Inside a 40.5 kV circuit breaker, an earthed wall separates three resin-clad poles from the operating mechanism. It joins the lower deck to an upright upper wall; both are mild steel, as are the case's sides.

Depths count from the line through the poles' axes, heights from the deck.

- The face toward the poles starts at depth 120 mm on the deck and meets the upper wall at depth 165 mm, height 233 mm.
- The case's side plates are 832 mm apart inside.
- The poles stand 275 mm apart, one in the middle. Each foot reaches to depth 107 mm at its centre and 93 mm at 70 mm to either side. Nothing may touch it.
- A 32 mm conduit enters square to the wall, 207 mm left of the middle seen from the poles, at height 130 mm. Its rubber grommet needs a 40 mm hole.
- No load from the mechanism.
- 500 a year.

One sheet with one bend joins the deck to the upper wall. The face has to move back 45 mm over a height of 233 mm, so it leans 10.9 degrees from upright. With no load from the mechanism, 3 mm of S235 is enough. It is laser-cut, since 500 a year don't justify a press tool, and it welds readily to the case.

At the foot the sheet is bent through 79 degrees into a lip that lies on the deck and points toward the poles. The lip gives the wall a flat seat while it is welded. Its edge is at depth 97 mm, which would run into the middle of each pole's foot at 107 mm. Three notches, 140 mm wide, therefore take the edge back to 111 mm there. Nearly 4 mm stay free round each foot, and 7 mm of flat lip remain between notch and bend.

The 40 mm hole for the conduit's grommet is cut square to the slope.

The part in OpenSCAD (millimetres):

```openscad
/* Sloped wall. The deck's top is at z = 232; y is the depth from the line through the poles' axes. */

$fn = 96;

PHASE = 275;
PHASES = [-PHASE, 0, PHASE];

CASE_X = 420;
CASE_T = 4;
HOOD_T = 3;
CASE_IN = CASE_X - CASE_T;
DECK_Z = 232;
KINK_Z = 465;
WALL_Y = 165;
SLOPE_Y = 120;
LIP_Y = 97;
CONDUIT_HOLE = 40;
CONDUIT_FOOT = [-207, 362];
SLOPE_ANGLE = atan2(KINK_Z - DECK_Z, WALL_Y - SLOPE_Y);
CONDUIT_ENTRY = [
    CONDUIT_FOOT[0],
    SLOPE_Y + (CONDUIT_FOOT[1] - DECK_Z) / tan(SLOPE_ANGLE),
    CONDUIT_FOOT[1]
];
eps = 0.1;

function polar(centre, radius, angle) = centre + radius * [cos(angle), sin(angle)];

function arc(centre, radius, start, end, steps = 24) =
    [for (i = [0:steps]) polar(centre, radius, start + (end - start) * i / steps)];

half = HOOD_T / 2;
top = polar([WALL_Y, KINK_Z], half, SLOPE_ANGLE - 90);
knee = [top[0] - (top[1] - DECK_Z - half) / tan(SLOPE_ANGLE), DECK_Z + half];

// The sheet is bent at an inside radius of one thickness.
bend_r = HOOD_T;
bend = knee + (bend_r + half) * [-tan(SLOPE_ANGLE / 2), 1];

// The section of the sheet, in y and z.
module section() {
    polygon(concat(
        [[LIP_Y, DECK_Z]],
        arc(bend, bend_r + HOOD_T, -90, SLOPE_ANGLE - 90),
        [polar([WALL_Y, KINK_Z], HOOD_T, SLOPE_ANGLE - 90), [WALL_Y, KINK_Z]],
        arc(bend, bend_r, SLOPE_ANGLE - 90, -90),
        [[LIP_Y, DECK_Z + HOOD_T]]
    ));
}

module oblong(width, height, radius) {
    offset(r = radius)
        square([width - 2 * radius, height - 2 * radius], center = true);
}

difference() {
    translate([-CASE_IN, 0, 0])
        rotate([90, 0, 90])
            linear_extrude(2 * CASE_IN)
                section();

    for (x = PHASES)
        translate([x, LIP_Y, DECK_Z - eps])
            linear_extrude(HOOD_T + 2 * eps)
                oblong(140, 28, 3);

    translate(CONDUIT_ENTRY)
        rotate([SLOPE_ANGLE, 0, 0])
            cylinder(h = 4 * HOOD_T, d = CONDUIT_HOLE, center = true);
}
```
